A vacuum oven's chamber is a square tube made from two identical parts, one turned half a turn about the tube's axis. Design that part; 1000 are needed a year.

- Inside, the tube is 203 mm square with 5 mm corner radii.
- It is 296 mm long, between a front flange (203 mm opening, 229 mm square outside) and a flat back plate. Both are welded on gas-tight and need room for the torch.
- Full vacuum, 0.1013 MPa, acts on every wall at up to 150 °C, with a factor of 1.5 against yield. Take no help from the ends.
- A heater 100 mm wide is pressed along the middle of each side wall, over a thin metal sheet that needs a flat seat.
- Supports 150 mm wide are welded across the middle of the underside.
- The inside meets air, nitrogen and water vapour, and is wiped with alcohol.

Flat walls under vacuum bend most at the tube's corners. Over 208 mm between corner centres the moment is 0.1013 × 208² / 12 = 365 N·mm per mm. In 5 mm sheet that makes 88 MPa, or 90 with the wall's own compression. Stainless 304 yields at about 140 MPa at 150 °C, so the factor is just over 1.5. A 4 mm wall would see 136 MPa from bending alone.

Each half is laser cut and folded into a U with one short and one long leg. This puts the seams in the side walls, 75 mm from their middle. Bending there is only about 25 MPa, and the weld lies 25 mm clear of the heater. The short leg is folded first and stays clear of the press while the long one is bent.

The inside bend radius is 5 mm, one sheet thickness. The tube comes out 213 mm square, which leaves 8 mm of flange all round for the weld.

CAD program (build123d, mm):

```python
"""Chamber half. Two of these are butt welded into a square tube; the seams are ground flush."""

from math import radians, tan
from build123d import *

ROOM, ROOM_DEPTH = 203, 305
WALL, ROOM_R, SEAM = 5, 5, 75  # 90 MPa in the corners under full vacuum
FLANGE_T = 9


def folded(plane, points, t, r, start, end):
    """Sheet t thick along a centre line, with bends of inside radius r (or a list of radii), from start to end off the plane."""
    here, *corners = map(Vector, points)
    with BuildSketch(plane.offset(start)) as section:
        with BuildLine(mode=Mode.PRIVATE) as middle:
            for corner, after, radius in zip(corners, corners[1:], r if isinstance(r, list) else [r] * len(corners)):
                a, b = (corner - here).normalized(), (after - corner).normalized()
                setback = (radius + t / 2) * tan(radians(a.get_angle(b) / 2))
                flat = Line(here, corner - a * setback)
                here = corner + b * setback
                TangentArc(flat @ 1, here, tangent=a)
            Line(here, corners[-1])
        for side in (Side.LEFT, Side.RIGHT):
            add(Face(middle.wire().offset_2d(t / 2, side=side)))
    extrude(section.sketch, end - start, dir=plane.z_dir)


m = (ROOM + WALL) / 2
with BuildPart() as half:
    folded(Plane.XY, [(-m, -SEAM), (-m, -m), (m, -m), (m, SEAM)], WALL, ROOM_R, 0, ROOM_DEPTH - FLANGE_T)

result = half.part
```
